In a circuit breaker, a solenoid pushes a trigger to release the closing spring, and a small spring returns the trigger. One bracket on the inner face of a 10 mm steel plate has to hold both.

Lengths are from the trigger's pivot, forward positive:
- Solenoid: body from −76 to −20, 42 mm wide. Its foot has two M4 threads at −56, 18 mm apart. Its axis is 23 mm above the foot and must lie 26 mm from the plate.
- It pushes forward with 80 N, rising to 130 N.
- Return spring: Ø12, 30 mm long, on the same axis, from the trigger's face at +6. It is weaker than the solenoid.
- Solenoid and bracket must come off together after two screws, undone from outside the plate. There a round spring guide covers everything from −95.5 to +12.5.
- The plate may be drilled as needed.

Yearly need: 400.

The solenoid's axis must lie 26 mm from the plate and is 23 mm above its foot, so 3 mm is left for the bracket. It is laser cut from 3 mm S235, 30 mm wide, folded once and zinc plated.

The guide hides the solenoid's own screws, so these stay with the bracket. The two screws that hold it to the plate enter M4 threads at 14 and 26 mm ahead of the pivot, beyond the guide's edge. The nearer one's head reaches 2 mm behind that edge, but the round guide curves away toward the plate, so the short arm of a hex key still gets at it. The heads of the solenoid's screws sink into holes in the plate and keep the long rear end from swinging.

The folded tab stands with its face at 36 mm, where the return spring ends. An M4 thread in it takes a screw whose head centres the spring. Even the solenoid's full 130 N there would bend the tab with only 130 × 23 / 45 = 66 MPa.

The part in FreeCAD (millimetres):

```python
"""Release bracket. Comes out with its solenoid, after two screws that lie clear of the closing spring. Its tab seats the trigger's return spring."""

from math import cos, radians, sin

import FreeCAD as App
import Part
from FreeCAD import Vector

plate_y = 110
trigger_y = 84
trigger_w = 12
solenoid_screws = [(-56, -9), (-56, 9)]
release_screws = [(14, 0), (26, 0)]
return_spring_l = 30
X, Y, Z = Vector(1, 0, 0), Vector(0, 1, 0), Vector(0, 0, 1)


def polar(r, angle, centre):
    return centre + Vector(r * cos(radians(angle)), 0, r * sin(radians(angle)))


def folded(t, start, x, top, y):
    """The section of a sheet of thickness t, bent up to a tab with its middle at x, to an inside radius of t."""
    centre = Vector(x - 1.5 * t, y, 2 * t)
    outer = [polar(2 * t, angle, centre) for angle in (-90, -45, 0)]
    inner = [polar(t, angle, centre) for angle in (0, -45, -90)]
    ends = [Vector(x + t / 2, y, top), Vector(x - t / 2, y, top)]
    flat = [Vector(start, y, t), Vector(start, y, 0)]
    edges = [
        Part.LineSegment(flat[1], outer[0]).toShape(),
        Part.Arc(*outer).toShape(),
        Part.LineSegment(outer[2], ends[0]).toShape(),
        Part.LineSegment(ends[0], ends[1]).toShape(),
        Part.LineSegment(ends[1], inner[0]).toShape(),
        Part.Arc(*inner).toShape(),
        Part.LineSegment(inner[2], flat[0]).toShape(),
        Part.LineSegment(flat[0], flat[1]).toShape(),
    ]
    return Part.Face(Part.Wire(edges))


x = trigger_w / 2 + return_spring_l + 1.5
part = folded(3, -78, x, 34, -15).extrude(Y * 30)

holes = [Part.makeCylinder(4.5 / 2, 5, Vector(u, v, -1), Z) for u, v in solenoid_screws]
holes += [Part.makeCylinder(4 / 2, 5, Vector(u, v, -1), Z) for u, v in release_screws]
holes.append(Part.makeCylinder(4 / 2, 6, Vector(x - 3, 0, plate_y - trigger_y), X))

result = part.cut(holes)
Part.show(result)
```
